- Props a sloping aluminium deck above a level beam on an electric aircraft. Eight a year.
- Datum: the beam's top face, on the axis of a vertical M8 bolt.
- The beam is 50 mm wide, with the bolt on its centre line.
- The deck's underside is 41.9 mm above the datum on that axis, and rises outward at 10 degrees along the beam.
- The bolt runs in an aluminium sleeve, 12 mm outside, which stands on the beam's lower wall and passes up through the beam's top, this part and the deck. It ends 0.1 mm below the top of a printed pad on the deck, so the bolt's washer nips pad, deck and this part by that much before it lands on the sleeve. The sleeve takes the rest of the clamp and the bolt takes the deck's upward pull.
- The next bolts are 107 mm away along the beam.
- The deck presses down with up to 300 N here in a hard landing.
- Sun and dry outdoor air.

This is a wedge-topped spacer with little load, since the sleeve inside it takes the clamp after the first 0.1 mm. Cutting slanted metal blocks would take a set-up for each; a printer makes the 10 degree top directly. I use ASA because it stands sunlight.

The foot is 50 mm square, as wide as the beam. The block prints standing on that level foot, so all walls rise straight and need no support. Inside it is open: 2 mm outer walls, a cross of 2 mm ribs and an 18 mm boss in the middle. That leaves some 600 mm² of plastic, and 300 N on it is about 0.5 MPa. The washer's nip puts in more: if the block took all of the 0.1 mm, that would be 0.1 / 41.9 of its height, or about 5 MPa with ASA's modulus of some 2,000 MPa. ASA bears about 40 MPa, and the nip eases as the plastic creeps.

The boss has a 12.4 mm hole, 0.4 mm over the sleeve, so the block drops over it and can't wander. Height is 41.9 mm on the axis, from about 37.5 at the inner side to 46.3 at the outer.

The model, in build123d:

```python
"""Side block B."""

from math import radians, tan
from build123d import *

TUBE = 50
CANT = 10
DECK_FROM, DECK_LIFT = 650, 1  # its inner lower edge: from the middle, and over the beam
BLOCK_AT = [775 + k * 107 for k in range(4)]
BLOCK_WALL = 2
BLOCK_BOSS = 18
BLOCK_HOLE = 12.4
SLOPE = tan(radians(CANT))


def under_deck(u):
    """Height of a deck's underside over its beams, u from the middle of the craft."""
    return DECK_LIFT + (u - DECK_FROM) * SLOPE


height = under_deck(BLOCK_AT[1])
hole = BLOCK_HOLE

with BuildPart() as part:
    with BuildSketch():
        RectangleRounded(TUBE, TUBE, 1)
        Rectangle(TUBE - 2 * BLOCK_WALL, TUBE - 2 * BLOCK_WALL, mode=Mode.SUBTRACT)
        Rectangle(TUBE - BLOCK_WALL, BLOCK_WALL)
        Rectangle(BLOCK_WALL, TUBE - BLOCK_WALL)
        Circle(BLOCK_BOSS / 2)
        if hole:
            Circle(hole / 2, mode=Mode.SUBTRACT)
    extrude(amount=height + TUBE)
    split(bisect_by=Plane(Pos(0, 0, height) * Rot(0, -CANT, 0)), keep=Keep.BOTTOM)

result = part.part
```
